A fixed axle carries a rocking drive lever on one side of its support. The support has an M12 thread, 22 mm deep, square to its face. The lever runs on two ball bearings of 15 mm bore; with the spacer between their inner rings they form a stack 54 mm long that begins 9 mm from the face. A 4 mm ring and an M12 lock nut, 14.4 mm high, close the outer end. The nut must clamp the inner rings without loading the balls. A coupler pulls on the lever with up to 750 N, 50 mm from the face. There are 48 of these a year.

The support's face gives the axle its stiffness, so a 22 mm collar seats on it, with 19 mm flats for a spanner. Behind the collar, a 19 mm M12 root fits the thread without bottoming.

The collar is 8 mm long. A 1 mm step of 18 mm diameter follows and makes up the 9 mm to the bearings; it touches only the inner ring. The 15 mm journal is 53.5 mm long, half a millimetre shorter than the stack, so the nut always clamps the rings. A 20 mm M12 thread takes the ring and the nut.

The root's thread relief, 9.6 mm across, is the weakest section, and runs 3 mm into the support. If the collar gave no help at all, 750 N × 53 mm over 87 mm³ would be about 460 MPa. Hardened and tempered 42CrMo4 bears that; plain carbon steel bar might not. It is turned in two set-ups.

The part in FreeCAD (millimetres):

```python
"""Lever axle. It stands on the end of its root; the support's face is at z = 19."""

import FreeCAD as App
import Part
from FreeCAD import Vector

BOTH = (-1, 1)
PITCH = {3: 0.5, 4: 0.7, 5: 0.8, 6: 1, 8: 1.25, 10: 1.5, 12: 1.75, 16: 1.5, 20: 1.5}  # M16 and M20 are fine
LEAD_IN = 0.5
RELIEF_W = 3
PROFILE = 50
HALF = PROFILE / 2
UPRIGHT_X = 195
ARM_LEVER_X = 285
BEARING_BORE = 15
HOUSING_L = 54
HOUSING_IN = 16
PIVOT_T = 40
AXLE_COLLAR = ARM_LEVER_X - HOUSING_IN - UPRIGHT_X - HALF - PIVOT_T
COLLAR_T = 8


def contour(steps):
    """(radius, z) along a stepped shaft: free edges are chamfered, and each thread ends in a relief."""
    points, z = [], 0
    for k, (d, length, threaded) in enumerate(steps):
        below = steps[k - 1][0] if k else 0
        above = steps[k + 1][0] if k + 1 < len(steps) else 0
        ends = []
        for end, inward, beside in ((z, 1, below), (z + length, -1, above)):
            edge = 0.8 * PITCH[d] if threaded else LEAD_IN
            if beside < d:
                ends.append([(d / 2 - edge, end), (d / 2, end + inward * edge)])
            elif threaded:
                root = d / 2 - round(0.7 * PITCH[d], 1)
                ends.append([(root, end), (root, end + inward * RELIEF_W), (d / 2, end + inward * RELIEF_W)])
            else:
                ends.append([(d / 2, end)])
        points += ends[0] + ends[1][::-1]
        z += length
    return points


# diameter, length, threaded
LEVER_AXLE = [
    (12, 19, True),
    (22, COLLAR_T, False),
    (18, AXLE_COLLAR - COLLAR_T, False),
    (BEARING_BORE, HOUSING_L - 0.5, False),
    (12, 20, True),
]
AXLE_FLATS = 19

length = sum(step[1] for step in LEVER_AXLE)
points = [Vector(r, 0, z) for r, z in contour(LEVER_AXLE) + [(0, length), (0, 0)]]
profile = Part.Face(Part.makePolygon(points + points[:1]))
piece = profile.revolve(Vector(0, 0, 0), Vector(0, 0, 1), 360)

flats_top = LEVER_AXLE[0][1] + COLLAR_T
for s in BOTH:
    x = min(s * AXLE_FLATS / 2, s * AXLE_FLATS)
    piece = piece.cut(Part.makeBox(AXLE_FLATS / 2, 2 * AXLE_FLATS, flats_top, Vector(x, -AXLE_FLATS, 0)))

result = piece
Part.show(result)
```
